A heavy back unit is bolted through the cloth spine of a diver's buoyancy jacket. This part lies on the diver's side and spreads the pull of the bolts.

- Two M8 bolts, 279 mm apart on the upright centre line, with button heads 14 mm across.
- The spine's flat field is 130 × 335 mm, with 16 mm corners, centred between the bolts. A pad covers the part, so it should stay thin.
- Behind the cloth, at each bolt, stands a spacer 120 mm wide and 40 mm high.
- With a full cylinder in air the upper bolt pulls with about 250 N; allow 500 N for jolts on a ladder.
- Sea water, and a diver's back against it, which supports the part when the cylinder is knocked sideways.
- 20 a year.

Each bolt needs a stiff bar across the cloth, as wide as the spacer behind it. So the plate has two cross bars of 120 × 44 mm. A 30 mm web joins them and keeps the holes 279 mm apart when the cloth gives. Overall it is 120 × 323 mm, which leaves 5 to 6 mm inside the flat field.

The thickness follows from the jolt. Half of 500 N acts 30 mm from the hole: 7.5 N m on a section of (44 - 9) × 3² / 6 = 52.5 mm³, or 143 MPa. 5052-H32 yields at about 190 MPa, so 3 mm is enough, and this alloy stands sea water well.

A flat outline at 20 a year suits laser cutting. All corners, inner and outer, have 14 mm radii, so they neither cut the cloth nor start a crack. The edges are brushed by hand and the plate is anodised.

CAD program (FreeCAD, mm):

```python
"""Harness plate. Lies inside the jacket, and clamps its spine against the two spacers."""

import FreeCAD as App
import Part
from FreeCAD import Vector

CLEAR = {2.5: 2.9, 3: 3.4, 4: 4.5, 5: 5.5, 6: 6.6, 8: 9}  # clearance holes
HARNESS_SPAN = 279
HARNESS_PLATE = (120, 44, 3)
HARNESS_SPINE = 30

length, width, thickness = HARNESS_PLATE
ends = (-HARNESS_SPAN / 2, HARNESS_SPAN / 2)

spine = Part.makeBox(HARNESS_SPINE, HARNESS_SPAN, thickness,
                     Vector(-HARNESS_SPINE / 2, -HARNESS_SPAN / 2, 0))
plates = [Part.makeBox(length, width, thickness, Vector(-length / 2, y - width / 2, 0))
          for y in ends]
part = spine.multiFuse(plates).removeSplitter()

# round all the upright edges, the inner corners at the spine too
upright = [e for e in part.Edges if abs(e.CenterOfMass.z - thickness / 2) < 0.01]
part = part.makeFillet(14, upright)

for y in ends:
    part = part.cut(Part.makeCylinder(CLEAR[8] / 2, thickness + 2, Vector(0, y, -1)))

result = part
Part.show(result)
```
